Parts of a tray stacker slide sideways on 25.4 mm square bars when the tray width is changed. This part is the bearing between bar and sliding plate.
- Bars: bare aluminium in four places, zinc-plated steel in two.
- Seats: round 42 mm holes, through 20 mm plate in four places and 10 mm plate in two.
- Load: up to 300 N downward. Movement is by hand, a few times a day at most, 75 mm in all.
- It must slide without grease, because card dust would stick to it.
- It has to stay in its seat without screws.
- One part for all six places; 180 a year.

Acetal slides dry on both bare aluminium and zinc, which rules out a greased metal bush. At 180 a year a mould would not pay, so each is turned from rod and its square bore broached.

The outside is 42.1 mm, a 0.1 mm press in the 42 mm seat, with 0.5 mm chamfers to start it. The bore is 25.7 mm square, 0.3 mm over the bar, so some play remains when pressing closes it a little. At the bore's corners 2.9 mm of wall is left.

Length is 20 mm: flush in the thick plates and standing 10 mm out of the thin ones. That keeps the pressure at 300 / (25.4 × 20) = 0.6 MPa everywhere, low for acetal.

CAD program (CadQuery, mm):

```python
"""Slide bush."""

import cadquery as cq

BAR = 25.4
SLIDER_T = 20
SLIDE_SEAT, SLIDE_PRESS, SLIDE_BORE = 42, 0.1, BAR + 0.3  # acetal bushes on all three bars


result = (
    cq.Workplane("XY")
    .circle((SLIDE_SEAT + SLIDE_PRESS) / 2)
    .extrude(SLIDER_T)
    .edges("%CIRCLE")
    .chamfer(0.5)
    .cut(cq.Workplane("XY").rect(SLIDE_BORE, SLIDE_BORE).extrude(SLIDER_T))
)
```
